The current dial of an overload relay sets the trip point by shifting the hinge of a release lever. This part joins the two.

From its pivot's axis, in the mid-plane:

- Pivot: fixed 2 mm pin; room from 6.5 mm in front to 3.15 mm behind.
- Hinge: loose pin 2 × 16 mm, 1.45 mm left, 7.5 mm below, ending 10.2 mm in front. It must not creep forward. The lever on it is 6 mm wide and pushes left with up to 9.6 N.
- Calibrating eccentric: hexagonal stub, 2.24 mm over corners, 4.5 mm long, 9.7 mm above and 0.15 mm left, entering from behind. It must turn by screwdriver and then stay.
- The dial moves the eccentric 1.45 mm left, 9 mm above; the hinge must move about 1.2 mm right.
- The lever's bow passes 3 mm above the pivot. A terminal crosses 5.3 mm in front, 3.3 to 4.5 mm above.
- Settings must not drift with damp.
- 100,000 a year.

A two-armed lever reverses and reduces the dial's movement: 1.45 × 7.5 / 9 = 1.2 mm at the hinge. The release lever's push holds it on the cam with up to 9.6 × 7.5 / 9 = 8 N, so it needs no spring of its own.

The release lever fills the mid-plane, so the arms are a plate 1.8 mm thick in front of it, which passes 0.35 mm behind the terminal. Only the hub, 4 mm in diameter, goes back through the lever's bow. It is 9.35 mm long, and that length keeps the link from tipping on its pin.

Hinge and eccentric sit in bosses 5 mm deep with 2.05 mm bores. The stub's corners crush about 0.1 mm into the wall, which holds the calibration yet lets a screwdriver turn it. A finger 3 mm thick partly covers the front end of the hinge's bore and stops the pin; it runs on to 18.5 mm in front.

PBT-GF30 is moulded to shape and takes up little water, so the setting keeps.

The part in FreeCAD (millimetres):

```python
"""Link.  The release lever's push keeps it on the cam."""

import math

import FreeCAD as App
import Part
from FreeCAD import Vector

DRAFT = 0.5
PLAY = 0.15
WALL = 1.5
DIAL = (-13.3, 19.2)
CAM_LOW = 1.2
MID, LEVER_HALF, PIN_D = 20.5, 3, 2
RUN, SLIP = 0.15, 0.05  # play of hubs and seats; the pins are shut in between housing and lid
ROCKER_PIN_D, PIN_END = 1.2, 26.3  # ROCKER_PIN_D is another lever's; PIN_END is the pins' rear end, 5.8 mm behind the mid-plane
LINK_PIVOT, HINGE, ROCKER_PIVOT = (-16.35, 84.5), (-17.8, 77), (13.5, 80)
PINS = {LINK_PIVOT: (PIN_D, 16), ROCKER_PIVOT: (ROCKER_PIN_D, 12)}  # diameter, length
ECCENTRIC_D, THROW = 4, 0.7
ECCENTRIC = (DIAL[0] - CAM_LOW - ECCENTRIC_D / 2, 93.5 + THROW)


def prism(points, ys):
    """Extrudes an (x, z) outline from ys[0] to ys[1]."""
    corners = [Vector(x, ys[0], z) for x, z in points]
    return Part.Face(Part.makePolygon(corners + corners[:1])).extrude(Vector(0, ys[1] - ys[0], 0))


def peg(centre, d, ys):
    """Makes a round peg at (x, z) from ys[0] to ys[1], narrowing by the draft."""
    depth = ys[1] - ys[0]
    end_radius = d / 2 - abs(depth) * math.tan(math.radians(DRAFT))
    return Part.makeCone(d / 2, end_radius, abs(depth), Vector(centre[0], ys[0], centre[1]), Vector(0, depth, 0))


hinge, head = [(x - LINK_PIVOT[0], z - LINK_PIVOT[1]) for x, z in (HINGE, ECCENTRIC)]
face = -LEVER_HALF - PLAY
link = prism([(hinge[0] - 2, hinge[1]), (hinge[0] + 2, hinge[1]), (3, 0), (head[0] + 1.5, head[1]), (head[0] - 1.5, head[1]), (-3, 0)], (face, face - 1.8))
pegs = [
    peg((0, 0), 4, (face, LEVER_HALF)),
    peg((0, 0), 4, (face, face - 3.2)),
]
for centre, d in ((hinge, 4.4), (head, ECCENTRIC_D)):
    pegs.append(peg(centre, d, (face, face - 5)))
pegs.append(peg((hinge[0] - 1.4, hinge[1] - 0.5), 3, (face, WALL + 0.5 - MID)))  # this finger keeps the hinge's pin in
for body in pegs:
    link = link.fuse(body).removeSplitter()
link = link.makeFillet(1.2, [min(link.Edges, key=lambda e: e.CenterOfMass.y)])

reach = MID - PIN_END + PINS[LINK_PIVOT][1] + PLAY
for centre, d in (((0, 0), PIN_D + RUN), (hinge, PIN_D + SLIP), (head, PIN_D + SLIP)):
    link = link.cut(Part.makeCylinder(d / 2, 2 * reach, Vector(centre[0], -reach, centre[1]), Vector(0, 1, 0)))

result = link.removeSplitter()
Part.show(result)
```
